Two V-belts drive the flail rotor of a mower through this pulley, in a narrow space between a bearing housing and a sheet-metal belt case.

Distances outward from the rotor bearing's inner ring, which the pulley is clamped against:
- Ring: 33.6 mm across. The housing round it ends at 7 mm and has a 44 mm opening.
- Shaft: 22 mm, ending at 30 mm, with an M8 thread in its end and a 6 × 6 × 25 mm round-ended key that stands 2.5 mm proud.
- A 36 × 4 mm washer and an M8 hexagon bolt, head 5.3 mm high, hold it.
- Belts: section A, centred at 19 and 34 mm, on a 125 mm pitch diameter.
- Belt case: inner face at 46 mm.
- 25 N m at 2,880 rpm.
- 200 a year.

Length is the problem: bearing ring, housing, two belts and a bolt head must fit in 46 mm. The pulley is 43 mm long and shares that space in two ways.

On the inside, a 33 mm nose reaches through the housing's opening to the bearing ring, and the rim starts at 10 mm, 3 mm clear of the housing. On the outside, a recess 90 mm across and 12 mm deep takes washer and bolt head, 9.3 mm together. Its floor lies 1 mm beyond the shaft's end, so the washer clamps the pulley and not the shaft.

The grooves are 38° and 12 mm deep, and 8.8 mm of metal remains between their floor and the recess.

The key pushes with 25 / 0.011 = 2.3 kN on 19 × 2.5 mm, or 48 MPa. Aluminium 6061-T6 bears that easily and keeps the overhung weight low. The pulley is turned from bar and its keyway broached.

The part in CadQuery (millimetres):

```python
"""Rotor pulley."""

import math
import cadquery as cq

SEAT_D = 22
KEY = 6
KEY_RISE = 2.8
NOSE_D = 32
ROTOR_BEARING = (25, 52, 18, 33.6)  # bore, outside, width, inner ring
ROTOR_BEARING_Y = 253
ROTOR_PD = 125
BELT_W = 13
BELT_RISE = 3.3
BELT_ANGLE = 38
GROOVE_DEPTH = 12
GROOVE_EDGE = 9
GROOVES_Y = (272, 290, 305)  # alternator, rotor, rotor; like ROTOR_BEARING_Y, from the middle of the machine. The finished pulley's z = 0 is the bearing ring's face
PULLEY_END = GROOVES_Y[-1] + GROOVE_EDGE
PULLEY_RECESS = 12


def shifted(points, start):
    return [(r, y - start) for r, y in points]


def keyway(length, bore=SEAT_D, width=KEY, rise=KEY_RISE):
    """A keyway on +x, right through the hub, to be cut from it."""
    return cq.Workplane("XY").box(bore / 2 + rise, width, length, centered=(False, True, False))


BEARING_END = ROTOR_BEARING_Y + ROTOR_BEARING[2]


def vee(pitch_d, y):
    """A section A groove, from its outer flank to its inner."""
    rim, floor = pitch_d / 2 + BELT_RISE, BELT_W / 2 - GROOVE_DEPTH * math.tan(math.radians(BELT_ANGLE / 2))
    return [(rim, y + BELT_W / 2), (rim - GROOVE_DEPTH, y + floor), (rim - GROOVE_DEPTH, y - floor), (rim, y - BELT_W / 2)]


ROTOR_RIM_START = GROOVES_Y[1] - GROOVE_EDGE
ROTOR_RIM = ROTOR_PD / 2 + BELT_RISE
ROTOR_PULLEY = shifted([
    (45.5, PULLEY_END), (ROTOR_RIM - 0.5, PULLEY_END), (ROTOR_RIM, PULLEY_END - 0.5), *[p for y in GROOVES_Y[:0:-1] for p in vee(ROTOR_PD, y)], (ROTOR_RIM, ROTOR_RIM_START + 0.5),
    (ROTOR_RIM - 0.5, ROTOR_RIM_START), (20, ROTOR_RIM_START), (NOSE_D / 2 + 0.5, ROTOR_RIM_START - 3.5), (NOSE_D / 2 + 0.5, BEARING_END), (SEAT_D / 2 + 0.5, BEARING_END),
    (SEAT_D / 2, BEARING_END + 0.5), (SEAT_D / 2, PULLEY_END - PULLEY_RECESS), (45, PULLEY_END - PULLEY_RECESS), (45, PULLEY_END - 0.5)], BEARING_END)

result = (
    cq.Workplane("XZ")
    .polyline(ROTOR_PULLEY)
    .close()
    .revolve(360, (0, 0, 0), (0, 1, 0))
    .cut(keyway(PULLEY_END - BEARING_END))
)
```
